This is the motor-side half of a small gearbox, 40,000 a year. Origin: output axis at the inner face, y up, z toward the wheel.

The box is 20 wide with a round lower end of radius 10 about y 0.5, and its top is at y 27. The other half meets it at z 6.8.

- Output shaft: 3 mm, starts at z 0.6; its gear begins at z 1.5 and has a 4.68 mm bore, in which the 4.6 mm hub of a clutch begins at z 2.1.
- Gear pins, 1.5 mm: at (-3.95, 17.0) from z 5.35 and at (1.2, 9.93) from z 0.35. Both ends must be trapped.
- Gears on the pins: on the first from z 9.3, on the second from z 1.5. The second also carries the fourth wheel, 14.35 mm across, from z 7.1.
- Motor: flat can 18 x 9.2, axis at y 21.25, front face at z 3.4, with a 5 mm boss.
- Motor cover: two sprung arms, 8.2 high, with their outer faces at x ±11.25. They taper to 0.65 mm at their hooks, which reach x ±11.8 and catch at z 3.25. Space is free there to x ±13.
- Two 2 mm tapping screws at (±6.3, 23.2), tips at z 5.55.

A latch behind the output axis needs backing at z -0.3. At stall the last gears push with 24 N.

Shaft and pins run or sit directly in this half, so I mould it in acetal, which needs no separate bushes. Walls are 1.2 mm, but only 0.9 mm beside the motor's two round ends.

The shaft's bore is 3.08 mm. The pin bores are 0.015 mm under size and blind, so each pin sits snug and cannot creep out. At the shaft and the long pin, pads stand 0.3 mm proud of the inner face. Without the pad only 0.35 mm would remain under the long pin. The shaft's pad also backs the latch.

The motor lies in a pocket 3.4 mm deep with 0.06 mm of room a side, and its boss centres it. Two loops outside the box, 24.8 mm across, take the cover's hooks.

Screw bosses rise to z 11, past the seam, so that each screw goes 5.45 mm into its 1.6 mm hole. A 1.4 mm peg and the two pins locate the other half. The mould opens straight, since the loops are open along its pull.

The model, in FreeCAD:

```python
"""Inner shell."""

import math
import FreeCAD as App
import Part
from FreeCAD import Vector

DRAFT = 1.0
FINE_DRAFT = 0.5
SIDES = (1, -1)
BOX_W, BOX_L, BOX_T, BOX_WALL, SEAM = 20.0, 36.5, 13.7, 1.2, 6.8
BOX_ARC_Y = 0.5
BOX_TOP = BOX_ARC_Y - BOX_W / 2 + BOX_L
PAD_H, PAD_R = 0.3, 3.1
COVER_H, COVER_L, COVER_W, COVER_WALL, COVER_ARM_H = 11.5, 13.7, 22.5, 1.0, 8.2
LOOP_W, LOOP_H, LOOP_L = 24.8, 10.4, 3.1
MOTOR_Y = BOX_TOP - COVER_H / 2
MOTOR_W = 18.0
MOTOR_H = 9.2
MOTOR_L = 16.1
MOTOR_BOSS_D = 5.0
MOTOR_FACE = MOTOR_L + COVER_WALL - COVER_L
MOTOR_SEAT = MOTOR_FACE + BOX_WALL
SHAFT_D = 3.0
SHAFT_START = 0.6
SCREWS = [(6.3, 23.2), (-6.3, 23.2)]
SCREW_D = 2.0
SCREW_BOSS_Z = 11.0
PEG = (-7.9, 7.8)
PEG_D = 1.4
RUN, LEAD_IN = 0.08, 0.3  # running play on the diameter, chamfer of a bore
PIN_PRESS = 0.015
MOTOR_PLAY = 0.06  # on each side
STAGES = [(9, 20), (9, 26), (10, 30), (13, 27), (10, 30)]  # pinion and wheel from motor to output, 120:1
MODULES = (0.4, 0.5, 0.5, 0.5, 0.5)
SHIFTS = (0.3, 0.3, 0.3, 0.15, 0.3)  # outward on the pinion, inward on its wheel
PIN_D, FIRST_PIN_L, SECOND_PIN_L, PIN_END, SECOND_PIN_X = 1.5, 8.0, 13.0, 13.35, 1.2
FIRST_GEAR_Z = ((9.5, 10.6), (10.6, 12.2))
FOURTH_GEAR_Z = ((7.1, 9.0), (1.5, 7.1))
OUTPUT_GEAR_Z = (1.5, 6.6)
END_PLAY = 0.1  # at each face of a stack
GEAR_WALL = 0.8
THRUST_H = 0.2
CLUTCH_Z = (2.1, 6.7)
CLUTCH_HUB_R = 2.3
UP = Vector(0, 0, 1)


def polar(r, degrees):
    return r * math.cos(math.radians(degrees)), r * math.sin(math.radians(degrees))


def centre_distance(stage):
    return MODULES[stage] * sum(STAGES[stage]) / 2


def tip_radius(stage, member):
    """Of the pinion (0) or the wheel (1) of a stage."""
    return MODULES[stage] * (STAGES[stage][member] / 2 + 1 + SIDES[member] * SHIFTS[stage])


def bearing(a, b):
    return math.degrees(math.atan2(b[1] - a[1], b[0] - a[0]))


OUTPUT, MOTOR = (0.0, 0.0), (0.0, MOTOR_Y)
SECOND_PIN = (SECOND_PIN_X, math.sqrt(centre_distance(4) ** 2 - SECOND_PIN_X**2))
PIN_SPAN = math.dist(MOTOR, SECOND_PIN)
PIN_SWING = math.degrees(math.acos((centre_distance(0) ** 2 + PIN_SPAN**2 - centre_distance(1) ** 2) / (2 * centre_distance(0) * PIN_SPAN)))
FIRST_PIN = tuple(m + d for m, d in zip(MOTOR, polar(centre_distance(0), bearing(MOTOR, SECOND_PIN) - PIN_SWING)))


def drafted(outline, z0, z1, angle=DRAFT):
    """The outline lofted from height z0 to z1; its walls lean in by the angle on the way, or out if that is negative.

    outline(inset) gives the wire at z = 0, moved in by the inset.
    """
    inset = abs(z1 - z0) * math.tan(math.radians(angle))
    start = outline(0.0).translated(Vector(0, 0, z0))
    end = outline(inset).translated(Vector(0, 0, z1))
    return Part.makeLoft([start, end], True, True)


def polygon(*points):
    return Part.makePolygon([Vector(x, y, 0) for x, y in points])


def disc(radius, place, z0, z1, angle=0.0):
    """A round boss or bore from height z0 to z1; its wall leans in by the angle on the way."""
    height = abs(z1 - z0)
    base = Vector(*place, z0)
    way = Vector(0, 0, math.copysign(1, z1 - z0))
    if not angle:
        return Part.makeCylinder(radius, height, base, way)
    return Part.makeCone(radius, radius - height * math.tan(math.radians(angle)), height, base, way)


def lead_in(diameter, place, z, way, size=LEAD_IN):
    """The chamfer at the mouth of a bore that runs from height z up (1) or down (-1)."""
    return Part.makeCone(diameter / 2 + size, diameter / 2 - size, 2 * size, Vector(*place, z), Vector(0, 0, way))


def box_outline(inset=0.0):
    half, top, r = BOX_W / 2 - inset, BOX_TOP - inset, 0.4 - inset
    return Part.Wire([
        Part.makeCircle(half, Vector(0, BOX_ARC_Y, 0), UP, 180, 360),
        Part.makeLine(Vector(half, BOX_ARC_Y, 0), Vector(half, top - r, 0)),
        Part.makeCircle(r, Vector(half - r, top - r, 0), UP, 0, 90),
        Part.makeLine(Vector(half - r, top, 0), Vector(r - half, top, 0)),
        Part.makeCircle(r, Vector(r - half, top - r, 0), UP, 90, 180),
        Part.makeLine(Vector(-half, top - r, 0), Vector(-half, BOX_ARC_Y, 0)),
    ])


def room(inset=0.0):
    """The gear room, from the output end to the motor cover."""
    half, top = BOX_W / 2 - BOX_WALL - inset, BOX_TOP - COVER_H - inset
    end = Part.makeCircle(half, Vector(0, BOX_ARC_Y, 0), UP, 180, 360)
    sides = polygon((half, BOX_ARC_Y), (half, top), (-half, top), (-half, BOX_ARC_Y))
    return Part.Wire([end] + sides.Edges)


def upper_room(inset=0.0):
    """The room above the motor, between the screws; it starts inside the gear room."""
    half, top = BOX_W / 2 - BOX_WALL - inset, BOX_TOP - BOX_WALL - inset
    x, y = (c - SCREW_D - 0.1 - inset for c in SCREWS[0])
    start = BOX_TOP / 2
    return polygon((-half, start), (half, start), (half, y), (x, y), (x, top),
                   (-x, top), (-x, y), (-half, y), (-half, start))


def motor_outline(inset=0.0):
    r = MOTOR_H / 2 + MOTOR_PLAY - inset
    x = (MOTOR_W - MOTOR_H) / 2
    return Part.Wire([
        Part.makeCircle(r, Vector(x, MOTOR_Y, 0), UP, -90, 90),
        Part.makeLine(Vector(x, MOTOR_Y + r, 0), Vector(-x, MOTOR_Y + r, 0)),
        Part.makeCircle(r, Vector(-x, MOTOR_Y, 0), UP, 90, 270),
        Part.makeLine(Vector(-x, MOTOR_Y - r, 0), Vector(x, MOTOR_Y - r, 0)),
    ])


def beside_motor(x0, x1, height, angle):
    """Two drafted blocks, one on each side of the motor's axis."""
    def outline(inset):
        left, right = x0 + inset, x1 - inset
        low, high = MOTOR_Y - height / 2 + inset, MOTOR_Y + height / 2 - inset
        return polygon((left, low), (right, low), (right, high), (left, high), (left, low))

    block = drafted(outline, LOOP_L, 0, angle)
    return [block, block.mirror(Vector(0, 0, 0), Vector(1, 0, 0))]


SLEEVE_R = CLUTCH_HUB_R + RUN / 2 + GEAR_WALL


def make_inner_shell():
    """The half of the gearbox that takes the motor."""
    thrust, journal, first_seat = OUTPUT_GEAR_Z[0] - END_PLAY, CLUTCH_Z[0] - END_PLAY, FIRST_GEAR_Z[0][0] - THRUST_H - END_PLAY
    shell = drafted(box_outline, LOOP_L, 0, FINE_DRAFT).fuse(drafted(box_outline, LOOP_L, SEAM, FINE_DRAFT))
    shell = shell.cut(drafted(room, SEAM, BOX_WALL, FINE_DRAFT))
    shell = shell.cut(drafted(upper_room, SEAM, MOTOR_SEAT, FINE_DRAFT)).removeSplitter()
    # Bosses for the shaft, the pins, the screws and the peg
    shell = shell.fuse([
        disc(SLEEVE_R, OUTPUT, BOX_WALL, thrust),
        disc(CLUTCH_HUB_R - 0.05, OUTPUT, thrust, journal),
        disc(1.7, SECOND_PIN, BOX_WALL, thrust),
        disc(1.75, FIRST_PIN, BOX_WALL, first_seat, FINE_DRAFT),
        *[disc(SCREW_D, spot, SEAM, SCREW_BOSS_Z, DRAFT) for spot in SCREWS],
        disc(1.6, PEG, BOX_WALL, SEAM, FINE_DRAFT),
        disc(PEG_D / 2, PEG, SEAM, SEAM + 1.6, 2),
        disc(PAD_R, OUTPUT, 0, -PAD_H),
        disc(1.5, SECOND_PIN, 0, -PAD_H),
    ]).removeSplitter()
    # The tall boss is relieved for the fourth wheel
    shell = shell.cut(disc(tip_radius(3, 1) + 0.2, SECOND_PIN, FOURTH_GEAR_Z[0][0] - 0.4, BOX_T))
    # Loops for the hooks of the motor cover
    shell = shell.fuse(beside_motor(BOX_W / 2 - 0.5, LOOP_W / 2, LOOP_H, FINE_DRAFT)).removeSplitter()
    shell = shell.cut(beside_motor(BOX_W / 2 + 0.01, COVER_W / 2 + 0.05, COVER_ARM_H + 0.2, -FINE_DRAFT))
    # Motor pocket and holes
    shell = shell.cut([
        drafted(motor_outline, MOTOR_FACE, 0, -FINE_DRAFT),
        disc(MOTOR_BOSS_D / 2 + MOTOR_PLAY, MOTOR, 1, SEAM),
        disc((SHAFT_D + RUN) / 2, OUTPUT, SHAFT_START - 2 * END_PLAY, SEAM),
        disc((PIN_D - PIN_PRESS) / 2, FIRST_PIN, PIN_END - FIRST_PIN_L, BOX_T),
        disc((PIN_D - PIN_PRESS) / 2, SECOND_PIN, PIN_END - SECOND_PIN_L, BOX_T),
        *[disc(0.4 * SCREW_D, spot, SCREW_BOSS_Z, MOTOR_SEAT + 0.3, FINE_DRAFT) for spot in SCREWS],
    ])
    shell = shell.cut([
        lead_in(SHAFT_D, OUTPUT, journal, -1, LEAD_IN / 2),
        lead_in(MOTOR_BOSS_D, MOTOR, MOTOR_FACE, 1),
        lead_in(PIN_D, FIRST_PIN, first_seat, -1),
        lead_in(PIN_D, SECOND_PIN, thrust, -1, LEAD_IN / 2),
        *[lead_in(0.8 * SCREW_D, spot, SCREW_BOSS_Z, -1) for spot in SCREWS],
    ])
    return shell.removeSplitter()


result = make_inner_shell()
Part.show(result)
```
